- Body of a robot's hip and knee drive: 150 N m peak, six in each of 300 robots, so 1,800 a year.
- Datum: output face z = 0; the drive lies below it.
- Output bearing: 66 mm outside, z = −4 to −12.
- Output flange: 56 mm, turning inside the front, with an O-ring of 1.5 mm cord in its rim.
- Ring gear: 78 mm outside from z = −12 to −14.5, then 80 mm. On a 72 mm circle it has four holes for 4 mm pins and, between them, four M3 threads.
- Gear wall, with the motor's front bearing: 80 mm outside from z = −30.5 to −33.7, glued in.
- Motor: rotor 79.4 mm across, down to z = −55.
- End shield: 81 mm, from z = −57.6 to −62, locked by two M2 set screws; it brings the motor's heat.
- Limb: takes a collar of up to 84 mm, with its face at z = −2 and eight M4 screws on a 73 mm circle. Ahead of that face it has a 60 mm hole, and behind the collar it leaves at least 84 mm.

Bearing, gears and motor must share one axis, so I turn the housing from 7075-T6 tube and finish all its seats in one chucking. The bores widen toward the rear, 66, 78, 80 and 81 mm, so every seat is reached from there, and bearing, gears and motor go in from the same end.

The body is 83 mm outside. That leaves walls of 1.5 mm round the gears and 1 mm over the end shield, which 7075 allows. The front collar is 84 mm and 14 mm long, with room for the eight M4 threads.

Pins carry the ring gear's torque. It takes 24/25 of 150, or 144 N m, which is 1.0 kN on each of four pins at 36 mm radius, or 80 MPa in shear. Four countersunk M3 screws between them draw the gear forward against the bearing's outer ring.

In front, a thin nose with a 56.6 mm bore gives the O-ring its running face. Two holes near the rear pass the set screws. The housing is anodised black.

CAD program (build123d, mm):

```python
"""Large housing."""

import math
from collections import namedtuple
from dataclasses import dataclass, replace
from build123d import *

LEAD = 0.4
PITCH = {2: 0.4, 2.5: 0.45, 3: 0.5, 4: 0.7, 5: 0.8, 6: 1.0}
CLEAR = {2: 2.4, 2.5: 2.9, 3: 3.4, 4: 4.5, 5: 5.5, 6: 6.6}
SUNK = 2.24  # head of ISO 10642, in diameters
TIGHT = 0.01
COLLAR_PLAY = 0.08
SHIM = 0.2


@dataclass(frozen=True)
class Module:
    name: str
    collar: float
    body: float
    bore: float
    roller: tuple  # crossed roller bearing: bore, outside, width
    ball: tuple  # rotor bearings
    lip: float
    mount: tuple  # screws into the housing: count, thread, circle
    out: tuple  # screws into the output
    flange: float
    pilot: float
    spigot: float  # of the flange, in the carrier
    band: float  # of the ring gear, ahead of its teeth
    tooth: float  # module of the gears
    sun: int  # teeth of both suns
    faces: tuple  # tooth width of the slow and of the fast stage
    pin: float  # of the planets
    gap: float  # outside of the motor's stator, round which its rotor runs
    stator_bore: float
    stack: float
    wire: float  # of the motor's leads
    tube: tuple
    magnet: tuple  # the output's encoder ring: outside, length
    track: tuple  # the rotor's encoder ring: outside, pole pairs
    rated: float
    peak: float
    speed: float

    roller_z = property(lambda m: m.flange_z - m.roller[2])
    shoulder = property(lambda m: m.lip + 0.5)  # thickness of what backs either ring of the output bearing
    carrier_z = property(lambda m: max(m.roller_z - m.shoulder, m.teeth_z))
    flange_z = property(lambda m: FRONT + LIP * (m is ANKLE) - m.lip)
    teeth_z = property(lambda m: m.roller_z - m.band)
    stage_z = property(lambda m: m.teeth_z - m.faces[0] - 1)
    wall_z = property(lambda m: m.stage_z - m.faces[1] - 2.5)
    front_z = property(lambda m: m.wall_z - 1.5 - m.ball[2])  # the rotor bearings' inner faces
    rear_z = property(lambda m: m.end_z + 1.5 + m.ball[2])
    bell_z = property(lambda m: m.wall_z - WALL_WEB - BELL_GAP)
    drum_z = property(lambda m: m.front_z - 0.5)
    stator_z = property(lambda m: m.bell_z - BELL_T - BELL_GAP - WINDING_H)
    shield_z = property(lambda m: m.stator_z - m.stack)
    rim_z = property(lambda m: m.shield_z - WINDING_H - 0.3)
    end_z = property(lambda m: round(m.rim_z - SHIELD_WEB, 1))
    board_z = property(lambda m: m.end_z - 3)
    lock_z = property(lambda m: m.board_z + 2.3)
    cover_z = property(lambda m: m.board_z - 0.2)
    back_z = property(lambda m: m.board_z - 6)
    hood_z = property(lambda m: m.board_z - BOARD_T - PLUG_H - PLUG_GAP - REAR_WALL)  # the cover is raised over the plugs
    plug_r = property(lambda m: m.body / 2 + 5)
    clamp_x = property(lambda m: m.magnet[0] / 2 + 0.6)
    way = property(lambda m: m.tube[1] - 2 * LINER_T)  # the bore that is left for the lead
    band_bore = property(lambda m: m.bore - 2)  # of the housing, round the ring gear's band
    planet = property(lambda m: (RING - m.sun) // 2)
    stage = property(lambda m: 1 + RING / m.sun)
    ratio = property(lambda m: m.stage ** 2)
    drum = property(lambda m: m.ball[0] + 4)  # the rotor's seat on its shaft
    board = property(lambda m: m.body - 5)
    board_circle = property(lambda m: m.board - 5.5)
    leads = property(lambda m: (m.board - m.wire) / 2 - 6.4)
    hub = property(lambda m: m.flange + 2)
    grip = property(lambda m: 2 * m.out[1] - 3)  # what the output screws clamp of a link
    core = property(lambda m: SMALL if m is YAW else m)  # whose gear wall, end shield and driver it has
    core_z = property(lambda m: m.end_z - m.core.end_z)


FRONT = -2
COLLAR_Z = -16
RADIAL_Z = -10.5
LIP = 3
RING = 80
BOARD_T = 1.2
PLUG_H = 6
PLUG_GAP = 0.3
LINER_T = 0.2
WINDING_H = 2
REAR_WALL = 1.5
BELL_T = 0.8
BELL_GAP = 0.4
WALL_WEB = 1.2
SHIELD_WEB = 1.4
SEAL_GAP = 0.3
NOSE_Z = -0.5
SMALL = Module("Small", collar=62, body=57, bore=54, roller=(40, 51, 5), ball=(15, 24, 5), lip=1.5, mount=(6, 3, 57), out=(8, 4, 33), flange=44, pilot=25, spigot=18,
               band=4, tooth=0.6, sun=20, faces=(5.5, 3), pin=5, gap=48, stator_bore=31, stack=16, wire=2.2, tube=(8, 7.4), magnet=(12, 3.5), track=(33, 14), rated=17, peak=52, speed=2005)
LARGE = Module("Large", collar=84, body=83, bore=80, roller=(50, 66, 8), ball=(17, 26, 5), lip=2, mount=(8, 4, 73), out=(8, 5, 41), flange=56, pilot=30, spigot=23,
               band=2.5, tooth=0.9, sun=20, faces=(8, 4.5), pin=7, gap=74, stator_bore=54, stack=20, wire=3, tube=(10, 9), magnet=(14, 3.5), track=(46, 21), rated=50, peak=150, speed=1490)
YAW = replace(SMALL, name="Yaw", collar=LARGE.collar, roller=LARGE.roller, lip=LARGE.lip, mount=(8, 4, 75), out=LARGE.out, flange=LARGE.flange, pilot=LARGE.pilot,
              band=LARGE.band, sun=24, stack=22, tube=(LARGE.tube[0], 9.4), magnet=(SMALL.magnet[0], 5))
YAW_PILOT = 64
YAW_PILOT_Z = -20
ANKLE = replace(SMALL, name="Ankle", collar=66, roller=(30, 55, 10), lip=2, mount=(6, 3, 60.5), out=(8, 4, 24), pilot=16, band=1.5)
ANKLE_COLLAR_Z = -17
RING_PINS, RING_PIN_Z, RING_CIRCLE, RING_SUNK = {SMALL: (2.5, 8), LARGE: (4, 12)}, -10.6, 72, 0.4
RADIAL_PIN_FIT = 0.02  # the radial pins' holes are reamed so much under size: only their grip keeps them in
LUGS, LUG_W, LUG_T, LUG_CIRCLE = 6, 4, 2.5, 56.6
FAR = 200


def block(x, y, z):
    return Solid.make_box(x[1] - x[0], y[1] - y[0], z[1] - z[0], Plane((x[0], y[0], z[0])))


def outline(points, radius=0):
    """A polygon on XY with rounded corners."""
    face = Face(Wire.make_polygon([(*p, 0) for p in points]))
    return face.fillet_2d(radius, face.vertices()) if radius else face


def turned(profile):
    """A profile in radius, z, revolved about Z."""
    return Solid.revolve(Plane.XZ * outline(profile), 360, Axis.Z)


def sleeve(bore, d, z0, z1):
    return [(bore / 2, z0), (d / 2, z0), (d / 2, z1), (bore / 2, z1)]


def facing(point, way, x_dir=None):
    """A place whose Z points along way."""
    return Plane(point, x_dir or ((0, 0, -1) if abs(way[0]) > 0.9 else (1, 0, 0)), way).location


def outer(x, y, z, side=1, x_dir=None):
    """A place whose Z points along +Y, or with side = -1, its mirror image, which points along -Y."""
    return facing((x, side * y, z), (0, side, 0), x_dir)


def circle_of(count, d, start=0):
    return [Rot(0, 0, start + 360 * k / count) * Pos(d / 2, 0, 0) for k in range(count)]


def lift(z):
    return Pos(0, 0, z)


Cut = namedtuple("Cut", "kind at d depth more", defaults=(0, 0, 0))


def tap_drill_depth(cut):
    return cut.depth + 3 * PITCH[cut.d]


def cutter(cut):
    """What a feature takes away. face: all above it; seat: a flat-bottomed round; recess: the same, with its edge broken; bore: a recess to a fit; groove: a seat round an island of diameter more; stub: the same, round a journal;
    slot: a seat drawn out along X by more; trough: a slot with a bevelled wall; hole and ream: drilled, with the point; tap: threaded to depth; sunk: a countersunk hole for a screw of d."""
    r, low, point = cut.d / 2, -cut.depth, math.tan(math.radians(20))
    if cut.kind == "face":
        return cut.at * block((-3 * FAR, 3 * FAR), (-3 * FAR, 3 * FAR), (0, cut.depth))
    if cut.kind in ("slot", "trough"):
        with BuildPart() as slot:
            with BuildSketch() as plan, Locations((cut.more / 2, 0)):
                SlotCenterToCenter(cut.more, cut.d)
            extrude(amount=low)
            if cut.kind == "trough":
                extrude(lift(low + LEAD / 2) * plan.sketch, cut.depth - LEAD / 2, taper=-45)
        return cut.at * slot.part
    if cut.kind == "seat":
        profile = sleeve(0, cut.d, low, 0)
    elif cut.kind == "groove":
        profile = sleeve(cut.more, cut.d, low, 0)
    elif cut.kind in ("recess", "bore"):
        profile = [(0, low), (r, low), (r, -LEAD), (r + LEAD + 0.1, 0.1), (0, 0.1)]
    elif cut.kind == "stub":
        profile = [(cut.more / 2, low), (r, low), (r, 0.1), (cut.more / 2 - LEAD - 0.1, 0.1), (cut.more / 2, -LEAD)]
    elif cut.kind == "tap":
        core, deep = r - PITCH[cut.d] / 2, -tap_drill_depth(cut)
        profile = [(0, deep - core * point), (core, deep), (core, low), (r, low), (r, 0.1), (0, 0.1)]
    elif cut.kind == "sunk":
        clear, rim = CLEAR[cut.d] / 2, SUNK * r
        profile = [(0, low - clear * point), (clear, low), (clear, clear - rim), (rim + 0.1, 0.1), (0, 0.1)]
    else:
        profile = [(0, low - r * point), (r, low), (r, 0.1), (0, 0.1)]
    return cut.at * turned(profile)


def mount_places(m):
    return circle_of(m.mount[0], m.mount[2], 0 if m is SMALL else 180 / m.mount[0])


def nose_profile(m, top):
    """The lip over the output bearing, from the outer ring to the foot of the nose, whose bore the O-ring runs in."""
    lip, land = m.roller[1] / 2 - m.lip, m.flange / 2 + SEAL_GAP
    return [(lip, m.flange_z), (lip, m.flange_z + 0.4), (land, m.flange_z + 0.4), (land, NOSE_Z - 0.5), (land + 0.3, NOSE_Z), (land + 1.5, NOSE_Z), (land + 1.5, top)]


def housing_profile(m):
    """The bore narrows in steps: end shield, gear wall and ring gear, the ring gear's band. The yaw and ankle housings take their bearing and gears from the front."""
    collar, seat, bore, band, end = (m.collar - COLLAR_PLAY) / 2, (m.roller[1] - TIGHT) / 2, m.bore / 2, m.band_bore / 2, m.board_z + 0.2
    rear = [(m.body / 2, end), (bore + 0.5 + LEAD, end), (bore + 0.5, end + LEAD), (bore + 0.5, m.rim_z), (bore, m.rim_z)]
    if m is ANKLE:
        return [(bore + LEAD, m.teeth_z), (collar, m.teeth_z), (collar, ANKLE_COLLAR_Z), (m.body / 2, ANKLE_COLLAR_Z), *rear, (bore, m.teeth_z - LEAD)]
    if m is YAW:
        pilot, rim, rim_z, floor = (YAW_PILOT - COLLAR_PLAY) / 2, m.roller[0] / 2 + m.lip + 0.5, m.carrier_z - 0.5, m.roller_z - SHIM
        return [(seat + LEAD, m.flange_z), (collar, m.flange_z), (collar, COLLAR_Z), (pilot, COLLAR_Z), (pilot, YAW_PILOT_Z + LEAD), (pilot - LEAD, YAW_PILOT_Z), (m.body / 2, YAW_PILOT_Z), *rear,
                (bore, rim_z - 0.5), (rim, rim_z), (rim, m.roller_z - 0.5), (seat - m.shoulder, m.roller_z - 0.5), (seat - m.shoulder, floor), (seat, floor), (seat, m.flange_z - LEAD)]
    return [(collar - LEAD, FRONT), (collar, FRONT - LEAD), (collar, COLLAR_Z), (m.body / 2, COLLAR_Z), *rear,
            (bore, m.teeth_z - 0.8), (band, m.teeth_z + 0.2), (band, m.roller_z + 0.3), (seat + 0.3, m.roller_z + 0.3), (seat, m.roller_z + 0.6), (seat, m.flange_z), *nose_profile(m, FRONT)]


def flank_places(m, z):
    return [outer(0, m.body / 2, z, side) for side in (1, -1)]


def ring_pin_places(m):
    """The outer ends of the pins that hold the ring gear."""
    if m is SMALL:
        return [Rot(0, 0, 45 + 90 * k) * outer(0, m.collar / 2 - 0.1, RING_PIN_Z) for k in range(4)]
    return [p * lift(FRONT - RING_SUNK) for p in circle_of(4, RING_CIRCLE)]


def ring_screw_places():
    return [p * lift(FRONT - RING_SUNK) for p in circle_of(4, RING_CIRCLE, 45)]


def lug_slots(z, width):
    """From z down to where the yaw ring gear's lugs seat; each runs inward from its round end."""
    return [Cut("slot", p * lift(z) * Rot(0, 0, 180), width, z - YAW.carrier_z + 0.5 + LUG_T, LUG_W + 1) for p in circle_of(LUGS, LUG_CIRCLE)]


def housing_cuts(m):
    cuts = [Cut("hole", p, 2.1, 2) for p in flank_places(m, m.lock_z)]
    if m is ANKLE:
        return [*(Cut("tap", p * lift(m.teeth_z), m.mount[1], m.teeth_z - ANKLE_COLLAR_Z + 1) for p in mount_places(m)), *cuts]
    if m is YAW:
        return [*(Cut("hole", p * lift(m.flange_z), CLEAR[m.mount[1]], m.flange_z - COLLAR_Z + 0.5) for p in mount_places(m)), *lug_slots(m.roller_z, LUG_W), *cuts]
    d, length = RING_PINS[m]
    cuts += [Cut("ream", p * lift(RING_SUNK), d - RADIAL_PIN_FIT * (m is SMALL), length + RING_SUNK) for p in ring_pin_places(m)]
    if m is SMALL:
        cuts += [Cut("tap", outer(0, m.collar / 2, RADIAL_Z, side), 4, 6.6) for side in (1, -1)]
    else:
        cuts += [cut for p in ring_screw_places() for cut in (Cut("seat", p * lift(RING_SUNK), 8, RING_SUNK), Cut("sunk", p, 3, FRONT - m.roller_z))]
    return [*(Cut("tap", p * lift(FRONT), m.mount[1], 2 * m.mount[1] + 0.2) for p in mount_places(m)), *cuts]


m = LARGE
blank = turned(housing_profile(m))
cuts = housing_cuts(m)

with BuildPart() as part:
    add(blank)
    add([cutter(cut) for cut in cuts], mode=Mode.SUBTRACT)

result = part.part
```
